An optical readhead must face the rim of a turning scale, and this part holds it there.
- Datum: rotation axis, with y to the rear, z from the mounting face, mm.
- Scale: 222.8 diameter, mid-height z 15. Reading gap 0.8, so the head's front is at y 112.2.
- Head: 22 wide, 7 deep, 10 high; window 6 above its underside. Two M2 x 12 screws from above, 16 apart, 3.5 behind the front, ending 4.2 below its underside. Its rear socket starts 3 above the underside and stays free.
- Housing: channel 24 wide, floor z 4, end wall at y 112.2, corner radii 3.5. M2.5 threads at x ±7, y 125.
- Goes in from the rear with the scale in place, and must never push the head into it.
- Replaceable on the machine. 150 a year.

The window must be at z 15, so the head's underside is at z 9 and the seat stands 5 mm above the channel floor. That also gives the M2 screws 4.2 mm of thread.

The safest way to set the gap is a hard stop. The support's nose is flush with the head's front and butts against the channel's end wall at y 112.2. The head then stands 0.8 from the scale and can go no further. The nose corners have 3.5 mm chamfers to clear the channel's radii; otherwise they would touch first. At 23.9 wide the block is guided with 0.1 of play.

A 2 mm ridge behind the head squares it up. It rises only 1.5 above the seat, below the socket. Behind it a 3 mm foot takes the two fixing screws, reached from above.

It is a small stepped block, milled from 6061-T6 and tumbled.

The part in build123d (millimetres):

```python
"""Head support.

The origin is the middle of the nose's lower front edge, at x 0, y 112.2, z 4 from the brief's datum; the axes point the same way.
SCALE_Z, HEAD_Z and BAY_Z are heights above the mounting face.
"""

from build123d import *

SCREW = 2.5  # the two fixing screws, M2.5
SCALE_Z = 12.5
SCALE_T = 5
HEAD_DEEP = 7
HEAD_WINDOW_Z = 6
HEAD_Z = SCALE_Z + SCALE_T / 2 - HEAD_WINDOW_Z
HEAD_THREAD = 2
HEAD_SCREW_X = 8
CHANNEL_W = 24
SUPPORT_W, SUPPORT_LONG, SUPPORT_FOOT_T = CHANNEL_W - 0.1, 17, 3
SUPPORT_STOP_T, SUPPORT_STOP_H = 2, 1.5
SUPPORT_SCREW_X, SUPPORT_SCREW_Y = 7, 12.8
BAY_Z = 4
BAY_CORNER_R = 3.5
CLEAR = {2: 2.4, 2.5: 2.9, 3: 3.4}


def pair(x, y):
    return [(-x, y), (x, y)]


def at(points, z):
    return Locations([(x, y, z) for x, y in points])


SEAT_H = HEAD_Z - BAY_Z

front = (Align.CENTER, Align.MIN, Align.MIN)
with BuildPart() as support:
    Box(SUPPORT_W, SUPPORT_LONG, SUPPORT_FOOT_T, align=front)
    Box(SUPPORT_W, HEAD_DEEP, SEAT_H, align=front)
    with Locations((0, HEAD_DEEP)):
        Box(SUPPORT_W, SUPPORT_STOP_T, SEAT_H + SUPPORT_STOP_H, align=front)
    chamfer(support.edges().filter_by(Axis.Z).group_by(Axis.Y)[0], BAY_CORNER_R)
    with at(pair(HEAD_SCREW_X, HEAD_DEEP / 2), SEAT_H):
        Hole(HEAD_THREAD / 2)
    with at(pair(SUPPORT_SCREW_X, SUPPORT_SCREW_Y), SUPPORT_FOOT_T):
        Hole(CLEAR[SCREW] / 2)

result = support.part
```
